Job: the pivot of a prosthetic finger's base joint, which also turns the finger. Take the joint's centre as datum, with Y along the axle.

The finger's link has a cheek on each side, between y = 6.6 and 8.2. One cheek has a square socket of 4.2 mm, the other of 3 mm, flats parallel to the link's length. Outside each is a round recess for a 6.2 mm head. Between the cheeks the axle runs in two bushes of 4.03 mm bore.

A 2 mm hardened cross pin goes through the centre, at 130 degrees to the link's length, counter-clockwise as seen from the side of the 4.2 mm socket, and is pressed in once the axle is in place. The fitter must be able to see where it will go. A cap with an M1.6 stud, 3.8 mm long, closes the far end and mustn't pinch the link.

An overload brings 7.7 N m in at the pin, out through both sockets. Sweat gets in. 1,200 a year.

The axle goes in from one side, which settles its form. The 4 mm shank passes through the 4.2 mm socket and both bushes. A square of 4.17 mm under the head then fills the near cheek, and one of 2.97 mm, milled on the shank's end, fills the far one.

If each end takes half of 7.7 N m, the small square sees 3,850 / (0.208 x 2.97³) = about 700 MPa in shear, and a little more because the cap's thread runs through it. Soft stainless won't do that, so I use 420 hardened to 50 HRC. It is turned, milled, hardened, and the shank ground.

The cross hole is too small to grind. Wire erosion sizes it to 1.99 mm after hardening, a light press fit that doesn't crack the steel. The same holding cuts the driver slot in line with the hole, so the slot shows the fitter the pin's direction.

The cap tightens on the axle's end and leaves the link free. The link measures 16.4 mm from seat to seat, and a shank of just that length lets the cap pinch it whenever the shank comes out any shorter than its link. So the shank is 16.5 mm long, with the extra 0.1 mm on the small square's end. With ±0.04 mm on each of the two lengths, that leaves 0.02 mm of play at worst.

The model, in build123d:

```python
"""Axle. A square at each end turns both cheeks of the link. The head's slot lies along the cross pin's hole, and shows the fitter its turn. Drawn along Z, head up, from the seat under the head, with the hole along X: the joint's centre is at z = -8.2."""

from build123d import *

PITCH = {1.6: 0.35, 2: 0.4, 2.5: 0.45, 3: 0.5, 4: 0.7, 5: 0.8, 6: 1}
AXLE_D = 4
AXLE_HEAD_D = 6.2
HEAD_H = 1
HEAD_SQUARE = 4.2
AXLE_SQUARE = 3
DOG_D = 2
DOG_HOLE = DOG_D - 0.01
PLAY = 0.03
CHEEK_IN = 6.6
CHEEK_OUT = 8.5
HEAD_SINK = 0.3
CRANK_LEAD = 130
DOWN = Rot(180, 0, 0)


def round_x(d, x0, x1, y=0, z=0):
    return Solid.make_cylinder(d / 2, x1 - x0, Plane((x0, y, z), x_dir=(0, 0.6, 0.8), z_dir=(1, 0, 0)))


def round_z(d, z0, z1, at=(0, 0)):
    return Solid.make_cylinder(d / 2, z1 - z0, Plane((*at, z0)))


def block(x0, x1, y0, y1, z0, z1):
    return Solid.make_box(x1 - x0, abs(y1 - y0), z1 - z0, Plane((x0, min(y0, y1), z0)))


def tapped(d, depth):
    """A blind metric thread from z = 0 down, with the drilled hole that runs on under it."""
    return round_z(d, -depth, 0.5) + round_z(d - PITCH[d], -depth - 1.6 * PITCH[d], 0)


def cut(*tools):
    add(list(tools), mode=Mode.SUBTRACT)


def turned(points):
    """A round piece about Z from its (radius, z) corners."""
    return Solid.revolve(Face(Wire.make_polygon([(r, 0, z) for r, z in points])), 360, Axis.Z)


def domed_head(d):
    return [(d / 2, 0), (d / 2, 0.5), (d / 2 - 0.7, HEAD_H), (0, HEAD_H)]


AXLE_SEAT = CHEEK_OUT - HEAD_SINK
CAP_PLAY = 0.1  # the shank is so much longer than the link from seat to seat
AXLE_L, SLOT_W, SLOT_Z = 2 * AXLE_SEAT + CAP_PLAY, 1, 0.45  # the cap seats on the shank's end, and doesn't pinch the link
SQUARE_L = AXLE_SEAT - CHEEK_IN
AXLE_PROFILE = [(0, -AXLE_L), (1.35, -AXLE_L), (AXLE_D / 2, 0.4 - AXLE_L), (AXLE_D / 2, 0), *domed_head(AXLE_HEAD_D)]
CAP_L = 3.8

half = (AXLE_SQUARE - PLAY) / 2
with BuildPart() as axle:
    add(turned(AXLE_PROFILE))
    with BuildSketch():
        Rectangle(HEAD_SQUARE - PLAY, HEAD_SQUARE - PLAY, rotation=-CRANK_LEAD)
    extrude(amount=-SQUARE_L)
    cut(turned([(AXLE_D / 2 + 0.1, -SQUARE_L), (4, -SQUARE_L), (AXLE_HEAD_D / 2, 0.5 - SQUARE_L)]))  # lead-in
    cut(block(-3, 3, -3, 3, -20, SQUARE_L + CAP_PLAY - AXLE_L) - Rot(0, 0, -CRANK_LEAD) * block(-half, half, -half, half, -21, 0))
    cut(block(-4, 4, -SLOT_W / 2, SLOT_W / 2, SLOT_Z, 2), Pos(0, 0, -AXLE_L) * DOWN * tapped(1.6, CAP_L + 0.5))
    cut(Pos(0, 0, -AXLE_SEAT) * round_x(DOG_HOLE, -3, 3))

result = axle.part
```
